- Holds the inner ring of a hip joint's bearing against the shoulder of its journal.
- Datum: the joint's axis and the bearing's rear end.
- Bearing inner ring: 38.1 mm bore, 41.3 mm outside. It stands 0.1 mm past the journal's end. The outer ring beyond it doesn't turn.
- Six M2.5 screws come through the journal on a 33.2 mm circle, evenly spaced. Nothing can reach their ends once the joint is built.
- A servo's 28 mm disc passes through the middle and turns with the journal.
- The housing's bore is 45 mm, and the servo's fixed face lies 4.87 mm behind the datum.
- Worst load: 24 N m of tilt on the bearing.
- 160 a year, for indoor robots.

The screws' ends can't be reached, so the ring itself must be the nut. Tilt loads the worst screw with about 4 x 24 / (6 x 0.0332) = 480 N. I cut the ring from 2.28 mm stainless 304, which gives each M2.5 thread five turns in a metal harder than aluminium. It leaves 2.6 mm to the servo's fixed face.

The outside is 40.5 mm. That covers the bearing's inner ring from its 38.1 mm bore outward and stays inside its 41.3 mm rim, so the ring never touches the outer ring. The 28.6 mm bore clears the disc by 0.3 mm all round.

Both faces stay flat. Because the bearing stands 0.1 mm past its journal, the screws clamp the bearing and don't just close on the journal's end. The laser cuts the two circles, and a jig places the six threads.

The part in FreeCAD (millimetres):

```python
"""Clamp ring."""

import math
import FreeCAD as App
import Part
from FreeCAD import Vector

SHEET = 2.28
THREAD = 2.5
DISC = 28
JOURNAL_SHOULDER = 40.5
CLAMP_CIRCLE = 33.2
CLAMP_BORE = DISC + 0.6
CLAMP_ANGLES = range(30, 360, 60)


def circle_points(d, angles):
    return [Vector(d / 2 * math.cos(math.radians(a)), d / 2 * math.sin(math.radians(a)), 0) for a in angles]


CLAMP_SCREWS = circle_points(CLAMP_CIRCLE, CLAMP_ANGLES)

# Lies round the disc, and is drawn onto a hip bearing's inner ring by screws through the journal
ring = Part.makeCylinder(JOURNAL_SHOULDER / 2, SHEET)
ring = ring.cut(Part.makeCylinder(CLAMP_BORE / 2, SHEET))
for point in CLAMP_SCREWS:
    ring = ring.cut(Part.makeCylinder(THREAD / 2, SHEET, point))

result = ring
Part.show(result)
```
